Design the wheel that takes a servo motor's turning to the hollow input of a robot's main reducer. The motor's pinion has 22 teeth of module 3, 20°, is 34 wide, and runs 231 mm from the wheel's axis; the step down must be 6:1. The reducer's input offers a 119.96 mm spigot, 6 high, and eight M10 threads on a 140 circle. From that seat there are 40 mm up to the housing's ceiling, and the pinion's teeth reach from 2 mm below the seat to 32 mm above it. The motor gives 90 N m at peak and the wheel turns at up to 525 rpm, in oil. Tooth flanks can't be ground in our shop. Yearly need: 300.

Six times 22 teeth makes 132, and (132 + 22) x 3/2 gives the 231 mm centres. The peak force at the teeth is 90/0.033 = 2,730 N. On a 30 mm face that is 2,730/(30 x 3) = 30 MPa nominal, and about four times that at the tooth root, which is modest for 42CrMo4. Wear matters more, so the teeth are induction-hardened after hobbing. As the flanks stay unground, the tooth gaps are cut 0.15 mm wider than half the pitch, to leave room for distortion.

The face is 4 mm narrower than the pinion's, so small errors in height don't cost contact. Inside the rim a 14 mm web saves weight and sinks the screw heads below the wheel's top. The bore is 120 and is ground after hardening, because it alone centres the wheel. Eight 11 mm holes pass the screws.

The model, in build123d:

```python
"""Centre gear."""

import math
from typing import NamedTuple
from build123d import *

CLEAR = {3: 3.4, 4: 4.5, 5: 5.5, 6: 6.6, 8: 9, 10: 11, 12: 13.5, 16: 17.5, 20: 22, 24: 25}
UP, DOWN, RIGHT, LEFT, REAR, FRONT = (Vector(v) for v in ((0, 0, 1), (0, 0, -1), (1, 0, 0), (-1, 0, 0), (0, 1, 0), (0, -1, 0)))


class Cut(NamedTuple):
    """Like round features: their mouths, the way into the metal, and their sizes."""

    kind: str
    at: list
    way: Vector
    d: float
    depth: float
    cored: float = 0  # opening that is there before the cut
    spigot: float = 0  # pilot that a facing cut leaves standing
    thread: float = 0  # length of full thread
    pitch: float = 0
    lead: float = 0  # chamfer at the mouth


def drilled(at, way, d, depth):
    return Cut("drill", at, way, d, depth)


def machine(cuts):
    """Takes round features out of the part that is being built."""
    tools = []
    for cut in cuts:
        r = cut.d / 2
        side = [(r + cut.lead, 0), (r, cut.lead), (r, cut.depth)] if cut.lead else [(r, 0), (r, cut.depth)]
        if 0 < cut.thread < cut.depth:
            core = round(cut.d - cut.pitch, 1) / 2
            side = [(r, 0), (r, cut.thread), (core, cut.thread), (core, cut.depth)]
        outline = Wire.make_polygon([(x, 0, z) for x, z in [(cut.spigot / 2, 0), *side, (cut.spigot / 2, cut.depth)]])
        tool = Solid.revolve(Face(outline), 360, Axis.Z)
        tools += [tool.moved(Plane(p, z_dir=cut.way).location) for p in cut.at]
    add(tools, mode=Mode.SUBTRACT)


def ring(d, count, z, first=0, centre=(0, 0), plane=Plane.XY):
    """Points on a pitch circle."""
    return [plane.from_local_coords(Vector(*centre, z) + Vector(d / 2, 0).rotate(Axis.Z, first + 360 * k / count)) for k in range(count)]


def half_section(profile):
    """The face of a turned outline (r, z)."""
    return Face(Wire.make_polygon([(r, 0, z) for r, z in profile]))


GEAR_SCREWS = (140, 8)
MODULE = 3
GEAR_TEETH = 132
GEAR_W, GEAR_WEB = 30, 14
GEAR_TIP = MODULE * (GEAR_TEETH + 2) / 2
GEAR_BLANK = [(61, 0), (GEAR_TIP - 1, 0), (GEAR_TIP, 1), (GEAR_TIP, GEAR_W - 1), (GEAR_TIP - 1, GEAR_W), (180, GEAR_W), (174, GEAR_WEB), (60, GEAR_WEB), (60, 1)]
GEAR_CUTS = [drilled(ring(*GEAR_SCREWS, GEAR_WEB), DOWN, CLEAR[10], GEAR_WEB)]
BACKLASH = 0.15


def tooth_gaps(teeth):
    """The gaps of a 20 degree involute wheel."""
    pitch = MODULE * teeth / 2
    base, root = pitch * math.cos(math.radians(20)), pitch - 1.25 * MODULE
    roll = lambda r: math.tan(a := math.acos(min(base / r, 1))) - a
    half = lambda r: math.degrees((math.pi * MODULE / 2 + BACKLASH) / (2 * pitch) + roll(r) - roll(pitch))
    radii = [root + 2.4 * MODULE * k / 6 for k in range(7)]
    a, b = ([Vector(r, 0).rotate(Axis.Z, side * half(r)) for r in radii] for side in (-1, 1))
    gap = Face(Wire([Edge.make_spline(a), Edge.make_line(a[-1], b[-1]), Edge.make_spline(b[::-1]), Edge.make_line(b[0], a[0])]))
    return [Rot(0, 0, 360 * (k + 0.5) / teeth) * gap for k in range(teeth)]


with BuildPart() as gear:
    revolve(half_section(GEAR_BLANK), Axis.Z)
    extrude(tooth_gaps(GEAR_TEETH), GEAR_W, dir=UP, mode=Mode.SUBTRACT)
    machine(GEAR_CUTS)

result = gear.part
```
